A small combat robot carries a sloping wedge plate, 40 mm wide and 45 mm long, over a flat 1 mm aluminium floor. Design the upright that joins the two along each side, 19.5 mm from the middle. Taking the plate's rear lower edge as datum, the floor's upper face is 13.7 mm below it, the plate's underside drops forward at 21° to the floor, and the floor ends 34 mm ahead. Under each upright the floor has two slots, 5.2 mm long and 1.2 mm wide, centred 7.3 and 21.3 mm ahead of the datum. Up to 12 N presses on the plate, and at worst one support takes it all. The plate and floor are weldable aluminium, and 20 supports are needed a year.

The piece is a flat wedge shape, so I cut it by laser from 1 mm aluminium 5052-H32, which welds to both neighbours. It needs no bend. It is 31 mm long and falls from 13.6 mm at the back to 1.7 mm at the front, so it follows nearly all of the slope that lies over the floor.

Two tabs, 5 mm long and 1 mm deep, drop into slots in the floor. They place the support without a jig and end flush with the floor's underside, where they can be tacked. Spread along the edge, 12 N gives 12 / 31 = 0.4 MPa, so thickness is set by welding and handling and not by load. Five 3 mm holes, four of them in a row near the slope, leave at least 1 mm of metal to every edge.

The model, in build123d:

```python
"""Wedge support, drawn flat: x points forward along the floor, y up and z through the sheet.
The origin is the lower rear corner, on the floor's upper face, 13.7 mm below the plate's rear lower edge and 0.3 mm ahead of it."""

from math import cos, radians, sin, tan
from build123d import *

TYRE_D = 30
PITCH = 6
SERVO_W = 12.2
SHEET = 1
FLOOR = -SERVO_W / 2
WEDGE_T = 2
WEDGE_SLOPE = 27
LIP_X, LIP_T = 74.5, 0.5
SUPPORT_AT, SUPPORT_L = 33.2, 31
SUPPORT_TABS, SUPPORT_TAB_L = (7, 21), 5
SUPPORT_HOLE_D, SUPPORT_ROW, SUPPORT_ROW_PITCH, SUPPORT_ROW_SLOPE, SUPPORT_LOW_HOLE = 3, (3.5, 8.5), 5.9, 18.5, (4.8, 3.2)


def polar(length, angle, start=(0, 0)):
    return start[0] + length * cos(radians(angle)), start[1] + length * sin(radians(angle))


CHASSIS = Location((0, 0, TYRE_D / 2), (0, PITCH, 0))
WEDGE = Location((LIP_X, 0, LIP_T * cos(radians(WEDGE_SLOPE))), (0, WEDGE_SLOPE, 0))


def support_outline():
    underside = (CHASSIS.inverse() * WEDGE * Pos(0, 0, -WEDGE_T)).position
    slope = tan(radians(WEDGE_SLOPE - PITCH))
    height = underside.Z - FLOOR + (underside.X - SUPPORT_AT) * slope
    with BuildSketch() as support:
        Polygon((0, 0), (SUPPORT_L, 0), (SUPPORT_L, height - SUPPORT_L * slope), (0, height), align=None)
        with Locations(*[(tab, -SHEET / 2) for tab in SUPPORT_TABS]):
            Rectangle(SUPPORT_TAB_L, SHEET)
        with Locations(SUPPORT_LOW_HOLE, *[polar(k * SUPPORT_ROW_PITCH, -SUPPORT_ROW_SLOPE, SUPPORT_ROW) for k in range(4)]):
            Circle(SUPPORT_HOLE_D / 2, mode=Mode.SUBTRACT)
    return support.sketch


with BuildPart() as support:
    extrude(support_outline(), SHEET)

result = support.part
```
